Please design the pulley that drives a servo axis of our take-out robot. We need 600 a year.

It sits on a reducer shaft of 14 mm. The datum is the shaft's shoulder, 20 mm in diameter. From there the shaft is 27 mm long. Its key is 5 mm wide, stands 9 mm from the axis at its top, and runs from 2 to 25 mm. An M5 screw in the shaft's end holds a 24 mm washer against the pulley.

The belt is an HTD 5M, 25 mm wide, with steel cords. Its middle runs 15 mm from the shoulder, and it wraps half the pulley. Flanged idlers on both sides keep it in line. At 300 rpm the belt must run at 0.8 m/s. Peak torque is 34 Nm, in both directions, with many starts an hour in dusty air.

At 300 rpm, 0.8 m/s is 160 mm a turn, which is 32 teeth of 5 mm. The outside diameter is 49.8 mm.

Half the teeth are in mesh. The peak pull of 34 / 0.0255 = 1,330 N is then about 83 N a tooth. Steady starts in dust wear the flanks, so I take 7075-T6 with 25 µm of hard anodising and mask the bore.

The pulley is turned and bored from bar, and the grooves are milled from both ends. That works because it has no flanges; the idlers guide the belt. Tooth tips are rounded by 0.4 mm.

It is 29 mm long. That covers the belt with 2.5 and 1.5 mm to spare, and stands 2 mm past the shaft, so the washer clamps the pulley and not the shaft's end.

The keyway is broached right through, to 9.3 mm from the axis. The key bears on about 2 × 23 mm: 34 Nm at 8 mm is 4.3 kN, or 93 MPa, well within the alloy.

The model, in build123d:

```python
"""Drive pulley. The shaft's shoulder is at z = 4, and the shaft points to +z."""

import math
from build123d import *

WAYS = {"+X": (1, 0, 0), "-X": (-1, 0, 0), "+Y": (0, 1, 0), "-Y": (0, -1, 0), "+Z": (0, 0, 1), "-Z": (0, 0, -1)}
CUT = Mode.SUBTRACT
UP = (Align.CENTER, Align.CENTER, Align.MIN)
DOWN = (Align.CENTER, Align.CENTER, Align.MAX)
LEAD_IN = 0.5


def grid(xs, ys, zs):
    """Every point with these coordinates; each is one number or several."""
    xs, ys, zs = (v if isinstance(v, (tuple, list)) else [v] for v in (xs, ys, zs))
    return [(x, y, z) for x in xs for y in ys for z in zs]


def both(half, *middles):
    """Two places, one on each side of every middle."""
    return tuple(m + side * half for m in middles or [0] for side in (-1, 1))


def datum(origin, z, x=None):
    return Location(Plane(origin=origin, z_dir=WAYS.get(z, z), x_dir=WAYS.get(x)))


MOTOR_SHAFT = 14
PULLEY_TEETH = 32
PULLEY_D = 49.8
GROOVE_W, GROOVE_DEPTH, TOOTH_R = 3.3, 2.16, 0.4  # HTD 5M, ISO 13050
PULLEY_Z = (4, 33)
KEY_W, KEYWAY_TO = 5, 9.3  # DIN 6885 for a 14 mm shaft


def block(xs, ys, zs, mode=Mode.ADD):
    with Locations((sum(xs) / 2, sum(ys) / 2, sum(zs) / 2)):
        Box(abs(xs[1] - xs[0]), abs(ys[1] - ys[0]), abs(zs[1] - zs[0]), mode=mode)


def facing(points, way):
    return Locations(*[datum(p, way) for p in points])


def boss(points, way, d, height):
    with facing(points, way):
        Cylinder(d / 2, height, align=UP)


def bore(points, way, d, depth, lead_in=0):
    """Holes that are open toward way."""
    with facing(points, way):
        Cylinder(d / 2, depth, align=DOWN, mode=CUT)
        if lead_in:
            Cone(d / 2, d / 2 + lead_in, lead_in, align=DOWN, mode=CUT)


def pulley_blank():
    with BuildPart() as part:
        boss(grid(0, 0, PULLEY_Z[0]), "+Z", PULLEY_D, PULLEY_Z[1] - PULLEY_Z[0])
        bore(grid(0, 0, PULLEY_Z[0]), "-Z", MOTOR_SHAFT + 0.02, PULLEY_Z[1], LEAD_IN)
    return part.part


def pulley_teeth(zs):
    """Cuts the grooves into a blank, between two heights."""
    with BuildSketch(Plane.XY.offset(zs[0])) as teeth:
        Circle(PULLEY_D / 2)
        with PolarLocations(PULLEY_D / 2, PULLEY_TEETH):
            SlotOverall(2 * GROOVE_DEPTH, GROOVE_W, mode=CUT)
        fillet([v for v in teeth.vertices() if math.hypot(v.X, v.Y) > PULLEY_D / 2 - 0.01 and abs(v.Y) > 0.01], TOOTH_R)
    with BuildSketch(Plane.XY.offset(zs[0])) as waste:
        Circle(PULLEY_D)
        add(teeth.sketch_local, mode=CUT)
    extrude(waste.sketch, zs[1] - zs[0], mode=CUT)


blank = pulley_blank()
with BuildPart() as part:
    add(blank)
    pulley_teeth(PULLEY_Z)
    block((0, KEYWAY_TO), both(KEY_W / 2), PULLEY_Z, CUT)

result = part.part
```
